Every cell contact in a four-cell AA holder is fixed to a plastic end wall by one small part, which is also the contact for a cell's plus pole. At eight per holder, 400,000 are needed a year. Datum: inside face of the wall.

- Wall: polypropylene, 1.6 mm, with a 2.2 mm hole. Outside is a recess 5.4 mm wide and 0.4 mm deep (0.7 mm at the minus terminal), from which nothing may stand out.
- Under its inner end lies 0.6 mm wire, at some contacts as an eye 3.3 mm across outside, which beds 0.1 mm into the wall. The minus terminal also has a tag there, and the plus terminal has a tag on a pad in place of the wire, with the same total grip.
- It is put in from the cell's side, down a spring with a 4.5 mm free bore.
- A cell presses with about 10 N; current up to 2 A.
- It must be fixed without cracking the wall.

The fixing has to conduct, clamp a wire and give a cell something to press on, so I use a semi-tubular rivet in brass. It conducts well and rolls over at a low force, which spares the polypropylene.

The head is 3.8 mm across: it covers the 3.3 mm eye and still passes down the 4.5 mm spring. It is a low oval, 0.6 mm high, so it takes little of the cell's length.

The shank is 2 mm. Its grip is 0.5 mm of wire standing proud plus 1.2 mm of wall under the recess, 1.7 mm in all. A 1.3 mm bore in the tail leaves a thin wall, which rolls out to 3.2 mm and 0.4 mm high, flush with the outside.

Polypropylene creeps, so the clamp will relax. The cell's own 10 N then keeps the contact closed.

CAD program (CadQuery, mm):

```python
"""Contact rivet. z = 0 is the underside of its head, 0.5 mm to the cell's side of the wall's inside face (0.8 mm at the minus terminal); z runs out through the wall."""

import cadquery as cq

TRAY_END = 1.6
RIVET_D, RIVET_HEAD_D, RIVET_HEAD_H, RIVET_BORE, RIVET_SET_D, RIVET_SET_H = 2, 3.8, 0.6, 1.3, 3.2, 0.4  # the head passes down the inside of a spring
RIVET_SINK = 0.4
WIRE_PROUD = 0.5  # each rivet beds its eye 0.1 in the wall; the cell's own push then keeps the contact tight


def turned(profile):
    """A solid of revolution from its half section, as (radius, z) corners."""
    return cq.Workplane("XZ").polyline(profile).close().revolve(360, (0, 0), (0, 1))


def rivet_head(diameter, height):
    """Half section of a low oval head under z = 0, from the axis outward."""
    return [(0, -height), (0.3 * diameter, -height), (0.44 * diameter, -0.75 * height), (diameter / 2, -0.35 * height), (diameter / 2, 0)]


def rolled_rivet(d, head_d, head_h, grip, bore, set_d, set_h):
    """A semi-tubular rivet as set: head under z = 0, tail rolled over at the grip."""
    return turned(rivet_head(head_d, head_h) + [(d / 2, 0), (d / 2, grip), (set_d / 2, grip), (set_d / 2, grip + set_h), (bore / 2, grip + set_h), (bore / 2, grip - set_h), (0, grip - set_h)])


CONTACT = RIVET_D, RIVET_HEAD_D, RIVET_HEAD_H, WIRE_PROUD + TRAY_END - RIVET_SINK, RIVET_BORE, RIVET_SET_D, RIVET_SET_H

result = rolled_rivet(*CONTACT)
```
